We need the plate that joins a six-legged motion platform to its fork pockets. Sixty a year, indoors.

Datum: the motion platform's vertical centre line, at the plate's underside; front toward −y. "×3" means repeated every 120°.

- Above: three 12 mm base corner plates with 14 mm holes for M12 × 30 bolts at (0, −940) and (±165, −785), ×3.
- M30 floor anchors at (0, −888), ×3, each pulling up to 6 kN.
- M16 lifting-eye tips reach 3 mm into the plate at (−100, −640), ×3.
- Below: four tubes 250 wide, centred on x = ±245, from y = −970 to −465 and 120 to 625. Two 60 mm feet at (±769, 444).
- On top at the rear: a 6 kg resistor with M5 screws at x = −262 and 152, y = 511 and 601. M5 cable clips at x = −325, −365 and −405, y = 590.

It carries a 690 kg machine and 1000 kg of payload. The middle carries nothing, and weight matters.

The plate has to spread three corner loads onto tubes and feet, so I use one flat piece of 20 mm S235, laser-cut and weldable to the supports.

The bolts at (±165, −785) stand over a fork tube, where no nut can be reached. All nine M12 holes are therefore threaded in the plate. A 30 mm bolt through 12 mm of corner plate finds 18 mm of thread and stays inside the 20 mm.

The front is 740 mm wide, flush with the tubes' outer sides. The outline keeps that width back to y = −380, then spreads to the two rear feet, 1800 mm overall.

A triangular window with 40 mm corner radii takes out the idle middle: 0.66 m² × 20 mm × 7850 kg/m³ = 104 kg.

Anchor holes are 33 mm. Holes of 22 mm clear the lifting eyes' tips. The seven M5 threads are blind, 10 mm deep, drilled and tapped in a jig.

The part in OpenSCAD (millimetres):

```openscad
// Skid plate.

$fn = 96;
eps = 0.01;

PITCH = 0.8;  // M5
SKID_T = 20;
SKID_W = 740;
SKID_FRONT = -970;
SKID_WAIST = -380;
SKID_FOOT = [[-228, -625], [-208, -895], [-120, SKID_FRONT], [120, SKID_FRONT], [208, -895]];
SKID_WINDOW = [370, 570];  // from the middle to its sides and to its corners
SKID_THREAD = 10;
THIRDS = [0, 120, 240];
CORNER_BOLTS = [[0, -940], [165, -785], [-165, -785]];
ANCHOR_D = 33;
ANCHOR_AT = [0, -888];
EYE_BOLT_AT = [-100, -640];
EYE_TIP_HOLE = 22;  // clears the eye's tip; its M16 thread is in the machine's base, above this plate
CLIP_REACH = 20;
FOOT_L = 14;
RESISTOR = [400, 120, 200];
RESISTOR_AT = [-55, 556];
RESISTOR_SCREW_SPAN = 90;
SKID_LANES = [-305, -345, -385];
SKID_CLIP_Y = 590;

function turned(p, angle) =
    [p.x * cos(angle) - p.y * sin(angle), p.x * sin(angle) + p.y * cos(angle)];

function thrice(points) = [for (a = THIRDS) for (p = points) turned(p, a)];

function corners(length, width) =
    [for (c = [[1, 1], [-1, 1], [-1, -1], [1, -1]]) [c.x * length / 2, c.y * width / 2]];

function shifted(points, by) = [for (p = points) p + by];

// A triangle with flats at its corners, by the distances of both from the middle; a corner points to -y.
function clipped_triangle(side, corner) =
    let (half = (side - corner / 2) / cos(30))
    thrice([[-half, -corner], [half, -corner]]);

RESISTOR_SCREWS = corners(RESISTOR.x + FOOT_L, RESISTOR_SCREW_SPAN);
SKID_CLIPS = [for (x = SKID_LANES) [x - CLIP_REACH, SKID_CLIP_Y]];

module rounded_polygon(points, radius) {
    offset(r = radius) offset(delta = -radius)
        offset(r = -radius) offset(delta = radius)
            polygon(points);
}

// Blind holes down from the top face.
module holes(points, diameter, depth) {
    for (p = points)
        translate([p.x, p.y, SKID_T - depth])
            cylinder(d = diameter, h = depth + eps);
}

module tapped(points, thread, depth) {
    holes(points, thread, depth);
    holes(points, thread - PITCH, depth + 2 * PITCH);
}

module through(points, diameter) {
    for (p = points)
        translate([p.x, p.y, -eps])
            cylinder(d = diameter, h = SKID_T + 2 * eps);
}

right = concat(
    [[SKID_W / 2, SKID_FRONT], [SKID_W / 2, SKID_WAIST]],
    [for (p = SKID_FOOT) turned(p, 120)]
);
left = [for (i = [len(right) - 1 : -1 : 0]) [-right[i].x, right[i].y]];

difference() {
    linear_extrude(SKID_T)
        rounded_polygon(concat(right, left), 5);
    translate([0, 0, -eps])
        linear_extrude(SKID_T + 2 * eps)
            rounded_polygon(clipped_triangle(SKID_WINDOW[0], SKID_WINDOW[1]), 40);
    through(thrice(CORNER_BOLTS), 12);
    through(thrice([ANCHOR_AT]), ANCHOR_D);
    through(thrice([EYE_BOLT_AT]), EYE_TIP_HOLE);
    tapped(concat(shifted(RESISTOR_SCREWS, RESISTOR_AT), SKID_CLIPS), 5, SKID_THREAD);
}
```
